Design the bearing that steadies a small plastic pinion right beside its teeth, in a pool robot's track drive, where it runs under water at 125 rpm, reversing, with up to 130 N across it. It sits in a round collar of the plastic hull. From the collar's mouth inward, the bore is 18.3 mm and narrows by 0.6° per side, with 12.5 mm of usable depth, and one notch in the rim is 3.4 mm wide and 3.5 mm deep; the collar is 22.7 mm across outside. The pinion's teeth begin 3.5 mm outside the mouth, and there its hub is 14.1 mm across, narrowing inward by 0.6° per side. The yearly need is 40,000.

With 130 N on a hub of 14 mm, a bore 15 mm long sees about 130/(14 × 15) = 0.6 MPa, which a plain HDPE bush carries in water without grease. Moulding gives the two tapers directly.

The outside matches the collar's taper but is 0.1 mm larger, 18.4 mm at the mouth, so it tightens as it is pushed home. A press fit alone could creep loose in plastic, so a lug 3 mm wide under the flange stands in the collar's notch and takes the friction torque.

The bore is 14.4 mm at its outer face and narrows with the hub, which gives about 0.3 mm of play along the whole length as moulded. The press fit closes the bore by up to about 0.1 mm inside the collar, so at least 0.2 mm stays there and the hub still runs free. The flange is 2.5 mm thick and as wide as the collar. It brings the bearing to within 1 mm of the teeth, where the load is, and still leaves them free. A chamfer leads the hub in.

CAD program (FreeCAD, mm):

```python
"""Pinion bush. Carries the pinion's hub next to its teeth; it is pressed into the hull's tapered collar, and keyed by a lug under its flange. It lies about z, which points out of the hull; the collar's mouth is at z = -20"""

import math
import FreeCAD as App
import Part
from FreeCAD import Vector

WALL, FINE_DRAFT = 2.5, 0.6
WET_PLAY = 0.3  # on the diameter of every plain bearing that runs in water
WEB_Y = 160
PINION_HUB_D = 14.1
GEAR_Y = 144
COLLAR_Y, COLLAR_BORE, COLLAR_KEY = 140, 18.3, 3  # the hull's collar for the pinion's bush
HULL_Y = 130


def tan(degrees):
    return math.tan(math.radians(degrees))


def post(start, end, d, draft=FINE_DRAFT):
    """A round boss or core pin, d across at height start; it narrows toward end by draft."""
    base, way, length = Vector(0, 0, HUB + start), Vector(0, 0, end - start), abs(end - start)
    if not draft:
        return Part.makeCylinder(d / 2, length, base, way)
    return Part.makeCone(d / 2, d / 2 - length * tan(draft), length, base, way)


HUB = -WEB_Y  # the sizes named _Y are heights above this plane, which lies 160 mm below the origin

face = GEAR_Y - 1.5
bush = post(COLLAR_Y, face, COLLAR_BORE + 4.4, 0)
key = Part.makeBox(3, COLLAR_KEY, 3, Vector(-COLLAR_BORE / 2 - 2, -COLLAR_KEY / 2, HUB + COLLAR_Y - 3))
bush = bush.fuse([post(COLLAR_Y, HULL_Y - WALL, COLLAR_BORE + 0.1), key]).removeSplitter()
bush = bush.cut(post(face, HULL_Y - WALL, PINION_HUB_D + WET_PLAY))
bush = bush.cut(post(face, face - 0.8, PINION_HUB_D + 1.8, 45))

result = bush.removeSplitter()
Part.show(result)
```
